Fingers and radio noise must both be kept from crossing the air outlet of a twin fan module; this part is the barrier.

With y = 0 at the fans' outlet faces and x, z from the module's middle:

- It lies flat on two 40 mm square fans centred at x = ±21, bores 38 mm.
- The blades start 3.9 mm behind that plane and the hubs 2.5 mm behind it.
- A thin steel contact foil is clamped on its front and needs a lasting electrical joint.
- Corner positions x = ±5 and ±37, z = ±16: M3 screws in five, 3.1 mm pegs in (±5, -16), a 3.1 mm light pipe in (-37, 16).
- The bay round it is 83.6 x 42 mm.
- Holes no more than 5 mm across; ISO 13857 for fingers.
- As little resistance to air as possible.
- 50,000 a year.

Airflow wants large holes and thin webs; shielding limits the holes to 5 mm, and fingers limit them to 4 mm, as ISO 13857 asks for 5 mm behind larger ones and the blades are nearer than that. Hexagons leave webs of even width, so I use cells 3.3 mm across flats at 3.8 mm pitch. That is (3.3 / 3.8)² = 75% open within the pattern, and 3.8 mm over the corners.

The sheet is 0.5 mm steel, as thick as the webs are wide, which a progressive die can still pierce cleanly. Neighbouring cells are punched at different stations, so the die keeps metal between its punches. Nickel plating afterwards covers the cut edges too and keeps the joint with the foil from rusting.

The outline is 82 x 40 mm, the two fans with the gap between them. Cells stop short of the eight 3.5 mm corner holes, which leaves solid metal for the clamped foil.

From the front face to the blades is 4.4 mm. ISO 13857 asks for 2 mm at holes up to 4 mm.

The model, in CadQuery:

```python
"""Grille, drawn flat: X and Y here are the module's x and z, and Z runs from the fans' outlet faces (Z = 0) toward the front."""

from math import dist, sqrt
import cadquery as cq

FAN = 40
FAN_R = 3
FAN_X = 21
HOLE_Z = 16
FAN_HOLE = 3.5
INNER_X, OUTER_X = FAN_X - HOLE_Z, FAN_X + HOLE_Z
HOLES = [(x, z) for x in (-OUTER_X, -INNER_X, INNER_X, OUTER_X) for z in (-HOLE_Z, HOLE_Z)]
GRILLE_W, GRILLE_T, CELL, CELL_WEB, CELL_FIELD, CELL_KEEP = 2 * FAN_X + FAN, 0.5, 3.8, 0.5, (37, 17.2), 4.7


def cells():
    """Middles of the honeycomb's holes, by column and half row."""
    spots = {(i, j): (i * CELL * sqrt(3) / 2, j * CELL / 2) for i in range(-12, 13) for j in range(-10, 11) if (i + j) % 2 == 0}
    return {k: (x, z) for k, (x, z) in spots.items()
            if abs(x) < CELL_FIELD[0] and abs(z) < CELL_FIELD[1] and all(dist((x, z), hole) > CELL_KEEP for hole in HOLES)}


grille = (
    cq.Workplane("XY")
    .rect(GRILLE_W, FAN)
    .extrude(GRILLE_T)
    .edges("|Z")
    .fillet(FAN_R)
)
grille = (
    grille.cut(
        cq.Workplane("XY")
        .pushPoints(list(cells().values()))
        .polygon(6, (CELL - CELL_WEB) * 2 / sqrt(3))
        .extrude(GRILLE_T)
    )
    .cut(
        cq.Workplane("XY")
        .pushPoints(HOLES)
        .circle(FAN_HOLE / 2)
        .extrude(GRILLE_T)
    )
)

result = grille
```
